The thumb of a robotic hand turns 150 degrees across the palm. Its gear sits on the thumb's aluminium neck and is driven by a pinion of 30 teeth, module 0.5, 20 degrees, at 16.25 mm centres.

The neck is 12 mm in diameter. A flat on it, 5.1 mm from the axis, is 3.8 mm long, between a 16 mm ring magnet above and the flange of a bearing below, which stands still. The pinion's teeth are 3.5 mm wide.

A clutch limits the torque at the thumb to 1.9 N m; normal work takes 1.2. Movement is slow and frequent, in dry air, with a smear of grease. Slack in this gear shows at the fingertip, 107 mm out. Yearly need: 300.

The centres fix the teeth: 2 × 16.25 / 0.5 = 65 in the pair, so this gear has 35, on a 17.5 mm pitch circle. Between the 12 mm bore and the tooth roots 2.1 mm of steel remain, enough for a plain ring without a hub.

The clutch's 1.9 N m is 217 N at the teeth. On 3.5 mm of width that bends them with about 217 / (3.5 × 0.5 × 0.37) = 335 MPa, which suits 42CrMo4 and would be too much for bronze.

The width also fits the 3.8 mm of flat and leaves 0.3 mm over the bearing's flange. Torque passes through a broached D bore, so there is no key or cross screw in so thin a ring. The bore's flat has 0.02 mm of play, which retaining compound fills; otherwise it would show at the fingertip.

The teeth are hobbed on the finished bore to keep them concentric, and thinned by 0.05 mm for backlash. Blackening is enough in dry air.

The model, in CadQuery:

```python
"""Thumb gear."""

import math
import cadquery as cq

SWIVEL_NECK = 12
NECK_FLAT = 5.1
MODULE = 0.5
GEAR_TEETH = 35
GEAR_WIDTH = 3.5
BACKLASH = 0.05


def polar(radius, degrees):
    return radius * math.cos(math.radians(degrees)), radius * math.sin(math.radians(degrees))


def d_profile(d, flat):
    """The bore that takes a shaft with a flat toward X."""
    r = d / 2
    start = math.degrees(math.acos((flat + 0.02) / r))
    return cq.Workplane("XY").moveTo(*polar(r, start)).threePointArc((-r, 0), polar(r, -start)).close()


def spur_teeth(teeth):
    """The outline of an involute spur gear, 20 degrees."""
    pitch = MODULE * teeth / 2
    base, root, tip = pitch * math.cos(math.radians(20)), pitch - 1.25 * MODULE, pitch + MODULE
    involute = lambda r: math.degrees(math.tan(a := math.acos(min(base / r, 1))) - a)
    half = lambda r: 90 / teeth - math.degrees(BACKLASH / 2 / pitch) + involute(pitch) - involute(r)
    outline = cq.Workplane("XY").moveTo(*polar(root, -half(root)))
    for k in range(teeth):
        at = 360 * k / teeth
        outline = (
            outline
            .threePointArc(polar(pitch, at - half(pitch)), polar(tip, at - half(tip)))
            .lineTo(*polar(tip, at + half(tip)))
            .threePointArc(polar(pitch, at + half(pitch)), polar(root, at + half(root)))
        )
        if k < teeth - 1:
            outline = outline.lineTo(*polar(root, at + 360 / teeth - half(root)))
    return outline.close()


def make_thumb_gear():
    """Its broached flat drives the thumb's neck, with up to 166 MPa at the flat's edge when the clutch slips at 1.9 N m."""
    bore = d_profile(SWIVEL_NECK, NECK_FLAT).extrude(GEAR_WIDTH)
    return spur_teeth(GEAR_TEETH).extrude(GEAR_WIDTH).cut(bore)


result = make_thumb_gear()
```
